- Job: let the maker balance a finished 1.25 kg motor rotor for 5,000 rpm, to G2.5, by adding small amounts of putty at both ends.
- Seat: a steel step 60.1 mm in diameter and 3 mm long at each end of the rotor core. 
- Magnets: they begin 0.2 mm beyond the step and are 74 mm across. A glass band is wound over magnets and end pieces together, so it needs a level bed.
- Clearance: the stator bore is 76 mm, and the band adds 0.3 mm all round.
- Temperature: up to 116 C in service, from 20 C at assembly.
- The piece must not disturb the magnets' field.
- Quantity: 1,000 a year, two to a rotor.

G2.5 leaves 2.5 / 524 mm x 1,250 g = 6 g mm of unbalance, so the correction has to be fine. Twenty-four 3 mm holes at radius 33.5 do this. With putty of 2 g/cm³, one full hole holds 0.042 g and corrects 1.4 g mm.

Aluminium is non-magnetic and light. It also grows more than the steel step: 60 mm x 12 millionths x 96 K is 0.07 mm by 116 C. The bore is therefore 60.0 mm on the 60.1 mm step, shrunk on hot. With tolerances of 0.015 mm on each, at least 0.07 mm of grip is there to start with. At that limit hardly any is left at 116 C, and the band wound over the ring helps to hold it.

The outside is 74 mm, level with the magnets, so the band lies flat. The ring is 3 mm thick, as long as the step. It is turned from tube, faced, drilled and tumbled.

The model, in CadQuery:

```python
"""Balance ring."""

import cadquery as cq

MAGNET_T = 3
CORE_D = 68
CORE_STEP_D = 60
BALANCE_T = 3
ROTOR_D = CORE_D + 2 * MAGNET_T
PUTTY_HOLES, PUTTY_D, PUTTY_R = 24, 3, 33.5  # the two rings correct 21 g mm; G2.5 allows 6
BALANCE_CHAMFER = 0.4

ring = (
    cq.Workplane("XY")
    .circle(ROTOR_D / 2)
    .circle(CORE_STEP_D / 2)
    .extrude(BALANCE_T)
    .edges("%CIRCLE")
    .edges(cq.selectors.RadiusNthSelector(0))
    .chamfer(BALANCE_CHAMFER)
)
ring = (
    ring.faces(">Z")
    .workplane(origin=(0, 0, BALANCE_T))
    .polarArray(PUTTY_R, 0, 360, PUTTY_HOLES)
    .hole(PUTTY_D)
)

result = ring
```
